A leg brace closes round the shin with a soft strap, which is threaded through a loop, pulled tight and folded back on itself. Please design that loop.

- The strap is 50 mm wide and 2 mm thick. It slides round one side of the loop each time the brace is put on.
- A fabric tab, also 50 mm wide and 2 mm thick, is folded round the opposite side and riveted to the brace. It stays there.
- The brace's push on the shin puts about 90 N into the strap, at every step.
- It lies flat on the brace's side, under clothing and near sweat, and may not have edges that fray fabric.

We need two a year.

Round wire has no edges to fray the strap, so the loop is a rectangle bent from 4 mm stainless wire. At two a year a simple bending jig is enough.

Inside it measures 53 x 11 mm. That leaves the 50 mm strap 1.5 mm a side, and room for both folds. The corners are bent to 5 mm on the wire's middle.

The wire's ends meet in the middle of one long side, with a 0.4 mm gap. That side goes inside the tab's fold, which covers the joint and never slides over it. The tab is still pulled against the two cut ends at every step, and sharp rims there could fray it, so both rims are rounded to 0.5 mm. That is done before the wire is bent, as a file won't go into the gap afterwards.

The joint needs no weld. Each half of that side then works as a cantilever with 45 N, 16 mm from the corner: 720 N mm / 6.28 mm³ = 115 MPa, about half of yield. Wire of 3 mm would reach 272 MPa and bend open.

The model, in FreeCAD:

```python
"""Buckle."""

import math

import FreeCAD as App
import Part
from FreeCAD import Vector

STRAP_W = 50
BUCKLE_SPAN = 15
BUCKLE_WIRE = 4
BUCKLE_BEND = 5
BUCKLE_L, BUCKLE_JOINT = STRAP_W + BUCKLE_WIRE + 3, 0.4
BUCKLE_RIM = 0.5  # on both cut ends, rounded before the wire is bent

x, y = BUCKLE_SPAN / 2, BUCKLE_L / 2
cx, cy = x - BUCKLE_BEND, y - BUCKLE_BEND  # centres of the bends
mx = cx + BUCKLE_BEND * math.sqrt(0.5)  # middles of the bends
my = cy + BUCKLE_BEND * math.sqrt(0.5)
start = Vector(-x, -BUCKLE_JOINT / 2, 0)
end = Vector(-x, BUCKLE_JOINT / 2, 0)

path = Part.Wire([
    Part.LineSegment(start, Vector(-x, -cy, 0)).toShape(),
    Part.Arc(Vector(-x, -cy, 0), Vector(-mx, -my, 0), Vector(-cx, -y, 0)).toShape(),
    Part.LineSegment(Vector(-cx, -y, 0), Vector(cx, -y, 0)).toShape(),
    Part.Arc(Vector(cx, -y, 0), Vector(mx, -my, 0), Vector(x, -cy, 0)).toShape(),
    Part.LineSegment(Vector(x, -cy, 0), Vector(x, cy, 0)).toShape(),
    Part.Arc(Vector(x, cy, 0), Vector(mx, my, 0), Vector(cx, y, 0)).toShape(),
    Part.LineSegment(Vector(cx, y, 0), Vector(-cx, y, 0)).toShape(),
    Part.Arc(Vector(-cx, y, 0), Vector(-mx, my, 0), Vector(-x, cy, 0)).toShape(),
    Part.LineSegment(Vector(-x, cy, 0), end).toShape(),
])
profile = Part.Wire([Part.Circle(start, Vector(0, -1, 0), BUCKLE_WIRE / 2).toShape()])
buckle = path.makePipeShell([profile], True, False)
rims = [e for f in buckle.Faces if isinstance(f.Surface, Part.Plane) for e in f.Edges]
buckle = buckle.makeFillet(BUCKLE_RIM, rims)

result = buckle
Part.show(result)
```
